A drone's folding arm is held up by a finger latch, and that latch is your part. All sizes run from its pivot, a level 4 mm pin between ears 8.2 mm apart; x outward, z up.

- The arm's lug is 8 mm wide and stands from x 6 to 18, its top at z 2. It swings up about an axis at x 12, z -45, and must snap in without a finger on the latch.
- The lug pulls outward with up to 160 N.
- The motor sits 346 mm from that axis. Play at the latch may let it sink 1.5 mm at most.
- A spring, 4 mm outside and 12 mm free, stands at x -9 with its foot at z -6.5. It should be 9 mm long with the latch shut, and stay pressed when the arm is folded away.
- The base's top face lies at z -4.

It is worked by hand in the field, perhaps in gloves. 120 a year.

The hook grips the lug between z -1.5 and 2, so the pull runs almost through the pivot and hardly turns the latch. Its face stands 0.15 mm clear of the lug, which is 0.15 x 346 / 45 = 1.2 mm at the motor, before the small play of pins and dowels.

A relief of 1.6 mm radius clears the lug's corner and leaves a neck 3.9 mm high and 8 mm wide. At 160 N, bending and tension there reach about 60 N/mm2, far below the yield of 7075.

The chin's front face stands at x 4.3, so the 1.6 mm radius in the throat's inner corner ends at x 5.9, short of the lug, and the shut latch lies flat. With the face at x 4.8 the radius would run to x 6.4 and overlap the lug's square inner edge by 0.05 mm; the latch would sit about 0.5 degrees high and its hook 0.14 mm.

The nose slopes at 45 degrees, so the rising lug lifts the hook by itself. Under the pivot a chin reaches to z -3.9. With the lug gone it settles on the base after 0.1 mm, and the spring stays pressed. The spring's head sits in a 2.5 mm pocket in the tail, and three shallow grooves above it give the finger grip. The profile is milled from solid.

The model, in CadQuery:

```python
"""Latch. A rocker: the hook drops behind the root's lug, and its sloping nose lets the rising arm snap in. Origin on the pivot."""

import cadquery as cq

PIN_PLAY = 0.03
LEAD_IN = 0.5
HUB_R = 140
PLATE_T, PLATE_GAP = 2, 40
HIGH = PLATE_GAP / 2
DECK = HIGH + PLATE_T
HINGE_PIN = 4
LUG_W, LUG_TOP = 8, 32
LATCH_X, LATCH_Z, LATCH_TAIL, LATCH_BOSS, LATCH_H, LATCH_RADIUS = 122, 30, 15, 3, 7.5, 1.6  # the pivot lies in line with the pull on the hook
HOOK_PLAY, HOOK_DEPTH = 0.15, 3.5
HOOK, THROAT = HUB_R + HOOK_PLAY - LATCH_X, LUG_TOP - LATCH_Z
SEAT_T = 4
PIVOT_H = LATCH_Z - DECK - SEAT_T
CHIN_X, CHIN = 4.3, PIVOT_H - 0.1  # the throat's radius ends short of the lug, and the shut latch lies flat on it; with the arm folded it drops 1.3 degrees more, and its chin rests on the seat
LATCH_SIDE = [(-LATCH_TAIL, 0), (-5, 0), (-2.5, -LATCH_BOSS), (0, -CHIN), (CHIN_X, -CHIN), (CHIN_X, THROAT), (HOOK, THROAT), (HOOK, THROAT - HOOK_DEPTH), (HOOK + 2, THROAT - HOOK_DEPTH),
              (HOOK + 8, LATCH_H - 3), (HOOK + 5, LATCH_H), (-LATCH_TAIL, LATCH_H)]
SPRING_X = 113
SPRING_SEAT = 5
SPRING_POCKET = 2.5
SPRING_HEAD = LATCH_Z + SPRING_POCKET


def is_rounded(edge):
    c = edge.Center()
    return c.z > THROAT + 1 or abs(c.x) < 5.1 and c.z > -CHIN + 0.1


latch = (
    cq.Workplane("XZ")
    .polyline(LATCH_SIDE)
    .close()
    .extrude(LUG_W / 2, both=True)
    .edges("|Y")
    .filter(is_rounded)
    .fillet(LATCH_RADIUS)
)

# clears the lug's corner
corner = cq.Workplane("XZ", origin=(HOOK - LATCH_RADIUS, 0, THROAT)).circle(LATCH_RADIUS).extrude(LUG_W, both=True)

# grip for the finger
grip = (
    cq.Workplane("XZ", origin=(SPRING_X - LATCH_X, 0, LATCH_H + LATCH_RADIUS - 0.4))
    .rarray(3, 1, 3, 1)
    .cylinder(2 * LUG_W, LATCH_RADIUS)
)

spring_pocket = (
    cq.Workplane("XY", origin=(SPRING_X - LATCH_X, 0, SPRING_HEAD - LATCH_Z))
    .circle(SPRING_SEAT / 2)
    .extrude(-SPRING_POCKET)
)

latch = (
    latch.cut(corner)
    .cut(grip)
    .copyWorkplane(cq.Workplane("ZX", origin=(0, LUG_W / 2, 0)))
    .cskHole(HINGE_PIN + PIN_PLAY, HINGE_PIN + 2 * LEAD_IN, 90)
    .cut(spring_pocket)
)

result = latch
```
